- Top support of a small vertical lift: it carries the air cylinder and locates two guide shafts.
- Datum: the front face, top edge and centreline of a 10 mm mounting plate, 170 mm wide.
- The cylinder stands level with the plate's top edge, its axis 32 mm in front of the plate. It has four M6 threads, 16 mm deep, on a 32.5 mm square, and a 30 mm centring collar that reaches 18 mm down.
- The 20 mm shafts lie 58 mm each side of the cylinder's axis, parallel to it, and end 27 mm below the top edge.
- The rod's 24 mm coupling rises to 26 mm below the top edge.
- Worst load: 483 N along the cylinder, and 440 N fore and aft from the shafts.
- Room: 90 mm each side, 70 mm in front of the plate. Screw heads on the plate start 53 mm below its top edge.
- Some solvent vapour; 40 a year.

Cylinder and shafts must run parallel, or the rod pushes the carriage sideways. One block therefore locates all three, with the two shaft seats and the cylinder's pilot bored in one set-up. Milled 6061 is stiff enough to keep them so; it is anodised.

The 30 mm pilot goes right through. Its upper end centres the cylinder's collar. Its lower end takes in the rod's coupling at the top of the stroke, with 3 mm all round, which saves lift height.

The block is 45 mm high. Blind seats 18 mm deep, open below, stop the shafts from rising.

Four M6 x 50 screws come up from below, with their heads sunk 7 mm. They pass 38 mm of metal and hold 12 mm in the cylinder. Each takes 121 N (483 / 4).

Two M6 threads in the rear face hold the block to the plate. At 35 mm from the middle they stay about 12 mm clear of the cylinder's screw holes.

The part in build123d (millimetres):

```python
"""Upper block.

The origin lies on the cylinder's axis, at the block's underside, with z up. The plate's front face lies at y = 32, and its top edge at z = 45.
"""

from build123d import *

UP = (0, 0, 1)
FRONT = (0, -1, 0)
LOW = (Align.CENTER, Align.CENTER, Align.MIN)
CUT = Mode.SUBTRACT
SIDES = (-1, 1)
PITCH = {3: 0.5, 4: 0.7, 5: 0.8, 6: 1, 8: 1.25, 10: 1.5, 16: 2}
CLEAR = {3: 3.4, 4: 4.5, 5: 5.5, 6: 6.6, 8: 9}
CAP_HEAD = {4: 7, 5: 8.5, 6: 10, 8: 13}
BACK_Y = 680
LIFT_W, LIFT_PLATE_T, LIFT_Y, LIFT_FRONT = 170, 10, 638, 612
LIFT_PLATE_Y = BACK_Y - LIFT_PLATE_T
UPPER_BLOCK_Z = (1440, 1485)
SHAFT_D, SHAFT_X, SHAFT_SEAT = 20, 58, 18
BLOCK_SCREW_X = 35
CYLINDER_TG = 32.5
CYLINDER_COLLAR = 30


def facing(point, way, across=None):
    """A place whose z points along way, and whose x along across."""
    return Plane(point, x_dir=across, z_dir=way).location


def corners(width, height, at=(0, 0)):
    return [(at[0] + s * width / 2, at[1] + t * height / 2) for s in SIDES for t in SIDES]


def pair(pitch, at=(0, 0)):
    return [(at[0] + s * pitch / 2, at[1]) for s in SIDES]


def block(x0, x1, y0, y1, z0, z1, mode=Mode.ADD):
    """A box of the open part, between its limits."""
    with Locations(((x0 + x1) / 2, (y0 + y1) / 2, (z0 + z1) / 2)):
        Box(abs(x1 - x0), abs(y1 - y0), abs(z1 - z0), mode=mode)


def boss(points, way, d, length, mode=Mode.ADD):
    with Locations(*[facing(point, way) for point in points]):
        Cylinder(d / 2, length, align=LOW, mode=mode)


def disc(d, z0, z1, mode=Mode.ADD):
    with Locations((0, 0, z0)):
        Cylinder(d / 2, z1 - z0, align=LOW, mode=mode)


def drill(points, way, d, depth):
    boss(points, way, d, depth, CUT)


def tap(points, way, d, depth):
    """Blind threads, drilled three pitches deeper."""
    drill(points, way, d, depth)
    drill(points, way, d - PITCH[d], depth + 3 * PITCH[d])


def counterbore(points, way, d, sink, depth):
    """Clearance holes for ISO 4762 screws."""
    drill(points, way, CLEAR[d], depth)
    drill(points, way, CAP_HEAD[d] + 1, sink)


def level(points, z):
    return [(x, y, z) for x, y in points]


def upright(points, y):
    return [(x, y, z) for x, z in points]


BLOCK_REAR = LIFT_PLATE_Y - LIFT_Y


def shaft_block(high):
    block(-LIFT_W / 2, LIFT_W / 2, LIFT_FRONT - LIFT_Y, BLOCK_REAR, 0, high)
    tap(upright(pair(2 * BLOCK_SCREW_X, (0, high / 2)), BLOCK_REAR), FRONT, 6, 14)


high = UPPER_BLOCK_Z[1] - UPPER_BLOCK_Z[0]
with BuildPart() as upper:
    shaft_block(high)
    drill(level(pair(2 * SHAFT_X), 0), UP, SHAFT_D, SHAFT_SEAT)
    disc(CYLINDER_COLLAR, 0, high, CUT)
    counterbore(level(corners(CYLINDER_TG, CYLINDER_TG), 0), UP, 6, 7, high)

result = upper.part
```
